A solid state relay pulses the 1000 W heater of a bench hot plate and needs cooling without a fan. At high mains it passes 5.2 A and drops about 1.2 V, so it sheds some 6 W.

Its base is 60 × 45 mm and 3 mm thick, held by two M4 × 8 screws 47.6 mm apart on the long centreline. Take the middle of that base as datum, x along the 60 mm side. The sink stands on a 1.2 mm steel floor. Two M4 × 6 screws come up through the floor at (-10, -15) and (10, 15). The free floor is about 75 × 100 mm, and the air there may reach 50 °C. We build 300 units a year, with one relay each.

Fins and seat can share one constant section, so the sink is a 70 mm length sawn from an extruded 6063-T6 profile, then drilled and tapped.

The profile is 96 mm wide with a 6 mm base. Four fins stand on each side, 2 mm thick, 16 mm high and 7 mm apart. Between the two groups is a 50 mm channel, so the 45 mm relay sits on the flat with 2.5 mm to spare on either side. The fins' faces alone give 8 × 2 × 16 × 70 mm = 180 cm², about 0.03 W/cm². The relay's temperature is still to be tested.

All four M4 threads go through the base. The relay screws engage 5 mm. The floor screws engage 4.8 mm and stop short of the relay's seat.

CAD program (FreeCAD, mm):

```python
"""Heat sink."""

import FreeCAD as App
import Part
from FreeCAD import Vector

SINK_L = 70
SINK_W = 96
SINK_T = 6
FIN_T, FIN_H, FIN_PITCH, FINS = 2, 16, 7, 4
SINK_SCREWS = [(-10, -15), (10, 15)]
RELAY_PITCH = 47.6
RELAY_SCREWS = [(s * RELAY_PITCH / 2, 0) for s in (-1, 1)]

base = Part.makeBox(SINK_L, SINK_W, SINK_T, Vector(-SINK_L / 2, -SINK_W / 2, 0))
fins = []
for s in (-1, 1):
    for n in range(FINS):
        y = s * ((SINK_W - FIN_T) / 2 - n * FIN_PITCH)
        fins.append(Part.makeBox(SINK_L, FIN_T, FIN_H, Vector(-SINK_L / 2, y - FIN_T / 2, SINK_T)))
sink = base.multiFuse(fins).removeSplitter()

holes = [Part.makeCylinder(4 / 2, SINK_T + 2, Vector(x, y, -1)) for x, y in SINK_SCREWS + RELAY_SCREWS]
sink = sink.cut(holes)

result = sink
Part.show(result)
```
